The window in a toy robot's face. Two lamps behind it make the eyes; when they are off, the inside should not show. Positions are x (sideways) and z (up) from the middle of the head, in mm.
- The head is domed both ways. Its recess for the window is about 31.7 wide, from z = −3.1 to 16.1, with 3.3 mm corners and a floor 1.8 below the skin. Its top and bottom edges are bowed: towards the ends the top falls by 0.9 and the bottom rises by 1.5. The frame's edges follow them.
- A frame, 31.4 across from z = −2.9 to 15.9 and 2.2 wide all round, lies just inside the recess's edge. Its back lies 0.7 below the skin.
- Five frame pegs, 1.4 thick, pass through the recess at (0, −1.8), (±14.6, 2.5) and (±6.5, 14.65).
- The window must survive a 1 m drop in the box and a child's thumb, and nothing may rattle or come out.
- 200,000 a year.

Smoked polycarbonate looks black when the lamps are off and lets them through when they are lit. I choose it over acrylic because it takes a knock without cracking. It is injection moulded and polished on both faces.

The frame does the holding, so the lens needs no fastening of its own. Its edge is a flange 1.1 mm thick that fills the space between the recess's floor and the frame. Inside the frame the window steps forward to 0.2 mm below the skin, which makes it 1.6 mm thick. The step has 0.1 mm of play to the frame, and the outline at least 0.2 mm to the recess.

Five notches, 1.6 mm wide and open to the edge, let the pegs past. The gate sits on the flange, where the frame hides its mark.

The part in CadQuery (millimetres):

```python
"""Visor lens."""

import math
import cadquery as cq

SIDES = LEFT, RIGHT = 1, -1  # the robot's own sides, along x
PLAY = 0.1  # a side
HEAD = (23.5, 24, 0.4, (2.4, 2.2), (27.8, 2.6, -0.7), (22, 2.1, 2.5))
VISOR_HALF, VISOR_TOP, VISOR_BOTTOM, VISOR_CORNER = 15.7, 15.9, -2.9, 3.2
VISOR_BOW = (0.9, 1.5)  # of the top and the bottom edge
FRAME_W = 2.2
FRAME_SEAT = 0.7
LENS_FACE = 0.2
LENS_SEAT = 1.8
VISOR_PEGS = ((0, -24.6, -1.8), (14.6, -16.6, 2.5), (6.5, -17.4, 14.65))  # x, y (not used here), z; each side
VISOR_PEG = 1.4
EYE_OPENING_Z = 6.6


def sin(angle):
    return math.sin(math.radians(angle))


def cos(angle):
    return math.cos(math.radians(angle))


def superellipse(angle, full):
    """The point at that angle on a unit curve between a circle (full = 2) and a square."""
    reach = (abs(cos(angle)) ** full + abs(sin(angle)) ** full) ** (-1 / full)
    return reach * cos(angle), reach * sin(angle)


def bulb(form, grow=0):
    """A rounded body lofted from side to side, larger all round by grow."""
    wide, high, rise, (full, plan), front, back = form
    sections = []
    for step in range(-7, 8):
        size, along = superellipse(11 * step, full)
        points = []
        for angle in range(-45, 315, 15):
            deep, side, lift = front if 90 <= angle <= 270 else back
            out, up = superellipse(angle, side)
            y = out * (deep + grow) * (1 - abs(along) ** plan) ** (1 / plan)
            z = rise * along**2 + size * (up * (high + grow) + lift * abs(out) ** 3)
            points.append(cq.Vector(along * (wide + grow), y, z))
        edge = cq.Edge.makeSpline(points, periodic=True, parameters=list(range(len(points) + 1)))
        sections.append(cq.Wire.assembleEdges([edge]))
    return cq.Workplane(obj=cq.Solid.makeLoft(sections))


VISOR_PEG_PLACES = sorted({(side * x, y, z) for side in SIDES for x, y, z in VISOR_PEGS})


def visor_prism(inset):
    half, top, bottom = VISOR_HALF - inset, VISOR_TOP - inset, VISOR_BOTTOM + inset
    drop, rise = (bow * (half / VISOR_HALF) ** 2 for bow in VISOR_BOW)
    return (
        cq.Workplane("XZ", origin=(0, -10, 0))
        .moveTo(-half, top - drop)
        .threePointArc((0, top), (half, top - drop))
        .lineTo(half, bottom + rise)
        .threePointArc((0, bottom), (-half, bottom + rise))
        .close()
        .extrude(22)
        .edges("|Y")
        .fillet(VISOR_CORNER - 0.9 * inset)
    )


# flange under the frame
flange = visor_prism(-1).cut(visor_prism(FRAME_W + PLAY)).cut(bulb(HEAD, -FRAME_SEAT))

# notches for the frame's pegs
notch_w = VISOR_PEG + 2 * PLAY
sideways, upright = [], []
for x, _, z in VISOR_PEG_PLACES:
    if abs(x) > VISOR_HALF - FRAME_W:
        sideways.append((x + math.copysign(1, x), z))
    else:
        upright.append((x, z + math.copysign(1, z - EYE_OPENING_Z)))
notches = (
    cq.Workplane("XZ", origin=(0, -12, 0))
    .pushPoints(sideways)
    .slot2D(2 + notch_w, notch_w)
    .pushPoints(upright)
    .slot2D(2 + notch_w, notch_w, 90)
    .extrude(18)
)

lens = (
    bulb(HEAD, -LENS_FACE)
    .cut(bulb(HEAD, -LENS_SEAT))
    .intersect(visor_prism(PLAY))
    .cut(flange)
    .cut(notches)
)

result = lens
```
